The front half of a small camera pod that tilts from level to straight down under a toy quadcopter's nose.

Datum: on the tilt axis; x along it, y up, z out through the lens. The back half joins at z 0.

- Camera: barrel 6.5 mm across and 3.4 mm long, ending at z 11.4, on a body 8 x 8 x 2 mm that must sit square. Protect the lens.
- Side walls at x ±10.4 have bearing slots 5.65 mm wide. The drive's 2.8 mm square stub enters from x 12 to 9.2.
- Fixed stops: level, a rib at y 7.38, z 7 to 8; straight down, a rib touching the underside at y -7.34, z 8 to 9.2.
- A 6 mm ribbon comes from a fixed point 8.3 mm behind and 5.6 mm below the axis, with the pod level.
- The back's two 1.4 mm self-tapping screws arrive at (7, 4.5) and (-7, -4.5).

Splitting the pod through its tilt axis lets each half carry half of both bearings, and the square stub is simply trapped between them. This half is moulded in ABS with 1.05 mm walls.

It is 20 mm wide, which leaves 0.4 mm a side, and 15 mm high at the joint. With 1 deg of draft its top and underside meet the two stops at the levels given. The half trunnions are 5.5 mm across in the 5.65 mm slots and reach to x ±12.

The barrel sits in a 6.6 mm bore, with the camera's body against a seat at z 8. Two jaws 8.15 mm apart hold it square. A raised rim ends at z 11.7, 0.3 mm beyond the lens.

With the pod turned straight down, the ribbon's fixed point lies 5.6 mm ahead of the axis in the pod's own frame. The slot in the underside therefore runs forward to z 6, and is 7 mm wide.

Two bosses take the screws.

The part in CadQuery (millimetres):

```python
"""Camera front."""

import math
import cadquery as cq

DRAFT = math.tan(math.radians(1))
SMALL = 1.4  # self-tapping screws
PILOT = {SMALL: 1.1}
BOSS = {SMALL: 3.2}
CAMERA_W, CAMERA_H, SNOUT, CAMERA_WALL = 20, 15, 11, 1.05
TRUNNION_D = 5.5
TRUNNION_END = 12
TRUNNION_BORE = 3.2
KEY = 2.8
CAMERA_SCREWS = [(7, 4.5), (-7, -4.5)]
MODULE_W, MODULE_T, BARREL_D, BARREL_L, MODULE_PLAY = 8, 2, 6.5, 3.4, 0.15
RIBBON_W = 6
RIBBON_PLAY = 1
RIBBON_SLOT = (-2.2, 6)  # in the pod's underside: from this height on its back to this depth in its front half


def rib(x0, x1, y0, y1, root, tip):
    """A drafted block; its sides hold at the tip."""
    w, h, grow = x1 - x0, y1 - y0, 2 * DRAFT * abs(tip - root)
    return (
        cq.Workplane("XY", origin=((x0 + x1) / 2, (y0 + y1) / 2, tip))
        .rect(w, h)
        .workplane(offset=root - tip)
        .rect(w + grow, h + grow)
        .loft(ruled=True)
    )


def cone(at, z0, d0, z1, d1):
    return cq.Workplane(obj=cq.Solid.makeCone(d0 / 2, d1 / 2, abs(z1 - z0), cq.Vector(at[0], at[1], z0), cq.Vector(0, 0, z1 - z0)))


def post(at, root, tip, d):
    """A drafted boss, or the core of a drafted hole, d across at its tip."""
    return cone(at, root, d + 2 * DRAFT * abs(tip - root), tip, d)


def pilot(at, mouth, floor, size):
    """The drafted hole for a self-tapping screw."""
    return post(at, mouth, floor, PILOT[size] - 2 * DRAFT * (abs(mouth - floor) - 2))


def module_jaws(seat, root):
    """Two jaws that clock a camera's square body, with a lead-in. The body sits on the seat, toward -z."""
    size, top = MODULE_W + MODULE_PLAY, MODULE_T - 0.2
    pocket = (
        cq.Workplane("XY", origin=(0, 0, seat - top - 0.1))
        .rect(size + 1, size + 1)
        .workplane(offset=0.6)
        .rect(size + 0.06, size + 0.06)
        .workplane(offset=top - 0.5)
        .rect(size, size)
        .loft(ruled=True)
    )
    jaw = rib(BARREL_D / 2 + 0.3, size / 2 + 1, -1.8, 1.8, root, seat - top).cut(pocket)
    return jaw.mirror("YZ", union=True)


def camera_skin(inset):
    """The front half's skin, or the room that lies inset in it."""
    height = SNOUT - inset

    def outline(z):
        i = inset + z * DRAFT
        return (
            cq.Sketch()
            .rect(CAMERA_W - 2 * i, CAMERA_H - 2 * i)
            .vertices()
            .fillet(2.5 - i)
            .moved(cq.Location(cq.Vector(0, 0, z)))
        )

    return (
        cq.Workplane("XY")
        .placeSketch(outline(0), outline(height))
        .loft(ruled=True)
        .faces(">Z")
        .edges()
        .fillet(1.4 - inset)
    )


def trunnions():
    r = TRUNNION_D / 2
    return (
        cq.Workplane("YZ", origin=(-TRUNNION_END, 0, 0))
        .moveTo(r, 0)
        .threePointArc((0, r), (-r, 0))
        .close()
        .extrude(2 * TRUNNION_END)
    )


def trunnion_ways():
    """A square socket for the tilt wheel on one side; the other trunnion is hollow."""
    start = CAMERA_W / 2 - CAMERA_WALL - 0.3
    length = TRUNNION_END - start
    socket = cq.Workplane("XY", origin=(start, 0, 0)).box(length, KEY, KEY, centered=(False, True, True))
    bore = cq.Workplane("YZ", origin=(-TRUNNION_END, 0, 0)).circle(TRUNNION_BORE / 2).extrude(length)
    return socket.union(bore)


def ribbon_slot():
    """The ribbon lies still in this slot while the pod turns round it; it bends flatwise, in a bow inside the pod."""
    half, (top, depth) = (RIBBON_W + RIBBON_PLAY) / 2, RIBBON_SLOT
    return rib(-half, half, -CAMERA_H / 2 - 1, top, -0.5, depth)


def make_camera_front():
    seat = SNOUT + 0.4 - BARREL_L
    front = camera_skin(0).union(trunnions())
    front = front.cut(camera_skin(CAMERA_WALL)).cut(trunnion_ways()).cut(ribbon_slot())
    for at in CAMERA_SCREWS:
        front = front.union(post(at, SNOUT - 0.6, 0, BOSS[SMALL] + 0.8).intersect(camera_skin(0.3)))
    front = (
        front.union(post((0, 0), SNOUT - CAMERA_WALL, seat, BARREL_D + 2 * CAMERA_WALL + 0.1))
        .union(cone((0, 0), SNOUT, BARREL_D + 4, SNOUT + 0.7, BARREL_D + 2.6))
        .union(module_jaws(seat, SNOUT - CAMERA_WALL))
    )
    front = front.cut(cq.Workplane("XY", origin=(0, 0, 5)).circle((BARREL_D + 0.1) / 2).extrude(SNOUT + 1 - 5))
    for at in CAMERA_SCREWS:
        front = front.cut(pilot(at, 0, 9.6, SMALL))
    return front


result = make_camera_front()
```
